- Holds the hydraulic oil of a driverless lift truck. The cylinders draw 6.4 litres at full stroke, and the suction strainer, whose top is 30 mm above the tank's inner floor, must stay covered.
- Bay: a level steel plate below, a flat bulkhead behind. There is room for 250 mm across, 205 mm forward from the bulkhead and 295 mm up.
- A valve block overhangs the bay at 295 mm, from the bulkhead to 90 mm in front of it. Its coils reach 122 mm in front, from 320 mm up. Fittings on top must stand clear of it.
- Two steel straps, 24 mm wide and screwed to the bulkhead, hold the tank. One goes round it at half height. The other crosses the top from back to front, 63 to 87 mm left of the tank's middle as one faces the bulkhead; fittings must clear it too.
- Fittings, all snapped in from above: breather and return, each for a 25 mm hole; suction with strainer, for a 60 mm hole under a 68 mm cover.
- Warm mineral oil, constant vibration, no pressure.
- 300 a year.

Oil to cover the strainer comes on top of the 6.4 litres drawn, so I fill the bay: 220 × 200 × 280 mm outside, 10.5 litres inside. Filled with 9.7, it keeps 3.3 litres at full stroke. That stands about 85 mm deep, well over the strainer.

HDPE resists the oil and the vibration. Rotational moulding gives a closed, seamless body from a simple mould, which suits 300 a year. It wants even walls and soft corners: the wall is 4 mm and the outer edges have an 18 mm radius. The mould parts at half height, so the sides taper by 4 mm from there to each end.

The three ports are drilled in the top afterwards. All lie in the front part, at least 140 mm from the bulkhead, where their covers clear the valve block.

The model, in FreeCAD:

```python
"""Oil tank. The origin is the middle of its underside; the bulkhead is toward +y, at y = 100."""

import FreeCAD as App
import Part
from FreeCAD import Vector

SPIGOT = 25  # hole for the breather and for the return fitting
TANK = (220, 200, 280)
TANK_WALL = 4
TANK_PORTS = {"filler": (33, -54), "return": (72, -61), "suction": (-26, -40)}
STRAINER = 60


def about(size, middle=0):
    return middle - size / 2, middle + size / 2


def oblong(u, v, z):
    corners = [(u[0], v[0]), (u[1], v[0]), (u[1], v[1]), (u[0], v[1]), (u[0], v[0])]
    return Part.makePolygon([Vector(x, y, z) for x, y in corners])


def tank_body(inset=0):
    """Parted at half height, with draft both ways."""
    wide, long, high = (size - 2 * inset for size in TANK)
    sections = [oblong(about(wide - less), about(long - less), inset + z) for z, less in ((0, 8), (high / 2, 0), (high, 8))]
    body = Part.makeLoft(sections, True, True)
    edges = [e for e in body.Edges if abs(e.CenterOfMass.z - TANK[2] / 2) > 1]
    return body.makeFillet(18 - inset, edges)


tank = tank_body().cut(tank_body(TANK_WALL))
for name, (x, y) in TANK_PORTS.items():
    d = STRAINER if name == "suction" else SPIGOT
    low, high = about(20, TANK[2])
    tank = tank.cut(Part.makeCylinder(d / 2, high - low, Vector(x, y, low)))

result = tank
Part.show(result)
```
